Keep fingers out of a small belt drive on a moving tool head. 200 a year; light weight matters.

Datum: spindle axis, z 0 at the underside of the motor plate, +y toward the mounting wall.
- Motor plate, 4 mm thick: 42 mm wide from x −70.3 to 21, and back to y 33 between x ±21. M3 threads at x ±9, y 28.
- Spindle wheel: 42 mm across up to z 14, then a 35 mm hub to z 20, with a set screw facing −y at z 16.3.
- Motor wheel at x −48.3: 16 mm across, 15 mm hub to z 20.
- A half disc of 28 mm radius turns on the hub from z 20.
- A sensor, 6 mm wide, stands out from the wall to y 22 and down to z 13.8. Its foot, 2 mm thick on the wall, goes down to z 7.5 and has a screw head out to y 30.35. Its socket reaches x −7, from z 17.5 up and out to y 31.
- Mounting wall at y 34.
- The motor's M3 screws, on a 31 mm square, must be reached with the part in place.
- No opening a finger can enter.

The shape has to weave between a hub, a disc and a sensor, and 200 a year do not pay for a mould. I print it in PA12 powder, roof down, with 2 mm walls.

The skirt follows the motor plate with 1.5 mm of room and reaches down to z 1, past the plate's upper face. The rear is left open, as the wall closes it. The roof lies at z 15 to 17, 1 mm above the spindle wheel. A collar with a 37 mm bore surrounds the hub and ends 0.8 mm under the disc. The motor's hub stands higher than the roof, so it gets a closed cap.

Two posts take the M3 screws down to the plate, and a third supports the far end. Four 4 mm holes admit the key for the motor screws, and a 4 mm notch leads to the hub's set screw. The largest opening is the 9.4 mm slot that the sensor stands in. The sensor leaves 1.7 mm of it free at each side and at most 5.1 mm toward the hub, too little for a finger.

The part in build123d (millimetres):

```python
"""Belt guard. Keeps fingers out of the belt between motor and spindle; it lies under the half disc, and the screws of motor and pulley are reached through it."""

from build123d import *

CLEAR = {3: 3.4, 4: 4.5, 5: 5.5, 6: 6.6, 8: 9}
R_OUT = 34
R_HOUSING_D = 42
R_PLATE_T, R_CENTRES = 4, 48.3  # for a 180 belt
R_MOTOR_W = 42
R_MOTOR_HOLES = 31
R_FLAG_Z = 20
GUARD_WALL, GUARD_ROOM, GUARD_BORE, GUARD_TOP, GUARD_SCREWS = 2, 1.5, 37, 17, [(-9, 28), (9, 28)]
UP = (0, 0, 1)
RIGHT = (1, 0, 0)
REAR = (0, 1, 0)
ON_FLOOR, HANGING = (Align.CENTER, Align.CENTER, Align.MIN), (Align.CENTER, Align.CENTER, Align.MAX)
CUT = Mode.SUBTRACT


def seats(points, out):
    """A place at each point, with its z along out."""
    return [Plane(p, x_dir=REAR if abs(out[0]) > 0.9 else RIGHT, z_dir=out).location for p in points]


def grid(dx, dy, x=0, y=0):
    return [(x + i * dx / 2, y + j * dy / 2) for i in (-1, 1) for j in (-1, 1)]


def level(points, z):
    return [(x, y, z) for x, y in points]


def slab(x0, x1, y0, y1, z0, z1, mode=Mode.ADD):
    with Locations(((x0 + x1) / 2, (y0 + y1) / 2, (z0 + z1) / 2)):
        Box(abs(x1 - x0), abs(y1 - y0), abs(z1 - z0), mode=mode)


def rod(d, z0, z1, at=((0, 0),), mode=Mode.ADD):
    with Locations(*level(at, min(z0, z1))):
        Cylinder(d / 2, abs(z1 - z0), align=ON_FLOOR, mode=mode)


def drill(points, out, d, depth, mouth=0):
    """Plain holes, with a 90 degree mouth of that diameter."""
    with Locations(*seats(points, out)):
        Cylinder(d / 2, depth, align=HANGING, mode=CUT)
        if mouth:
            Cone(0, mouth / 2, mouth / 2, align=HANGING, mode=CUT)


def outline(corners):
    """A face through corners (u, v), or (u, v, radius) where they are rounded."""
    face = Face(Wire.make_polygon([c[:2] for c in corners]))
    for corner in corners:
        if len(corner) > 2:
            face = face.fillet_2d(corner[2], [face.vertices().sort_by_distance(corner[:2])[0]])
    return face if face.normal_at().Z > 0 else -face


R_MOTOR_SCREWS = grid(R_MOTOR_HOLES, R_MOTOR_HOLES, -R_CENTRES)
R_PLATE_END = -R_CENTRES - R_MOTOR_W / 2 - 1


def r_plate_outline(grown=0):
    """Round the spindle and out over the motor; its back edge stays clear of the mounting wall."""
    r, left, back = R_HOUSING_D / 2 + grown, R_PLATE_END - grown, R_OUT - 1
    return outline([(left, -r, 4 + grown), (r, -r, r), (r, back), (-r, back), (-r, r, 5 - grown), (left, r, 4 + grown)])


R_SCREW_Z = 16.3

roof, pinion = GUARD_TOP - GUARD_WALL, [(-R_CENTRES, 0)]
with BuildPart() as guard:
    extrude(Pos(0, 0, 1) * r_plate_outline(GUARD_ROOM + GUARD_WALL), amount=GUARD_TOP - 1)
    extrude(r_plate_outline(GUARD_ROOM), amount=roof, mode=CUT)
    rod(22, GUARD_TOP, R_FLAG_Z + 1 + GUARD_WALL, pinion)
    rod(18, roof, R_FLAG_Z + 1, pinion, CUT)
    rod(7, R_PLATE_T, roof, GUARD_SCREWS + [(R_PLATE_END + 4.5, 0)])
    rod(GUARD_BORE + 2 * GUARD_WALL, GUARD_TOP, R_FLAG_Z - 0.8)  # collar round the pulley's hub
    rod(GUARD_BORE, roof, R_FLAG_Z, mode=CUT)
    slab(-4.7, 4.7, 0, R_OUT, roof, R_FLAG_Z, CUT)
    drill(level(GUARD_SCREWS, GUARD_TOP), UP, CLEAR[3], GUARD_TOP - R_PLATE_T)
    drill(level(R_MOTOR_SCREWS, GUARD_TOP), UP, 4, GUARD_WALL)
    slab(-2, 2, -R_OUT, 0, R_SCREW_Z - 2, R_FLAG_Z, CUT)

result = guard.part
```
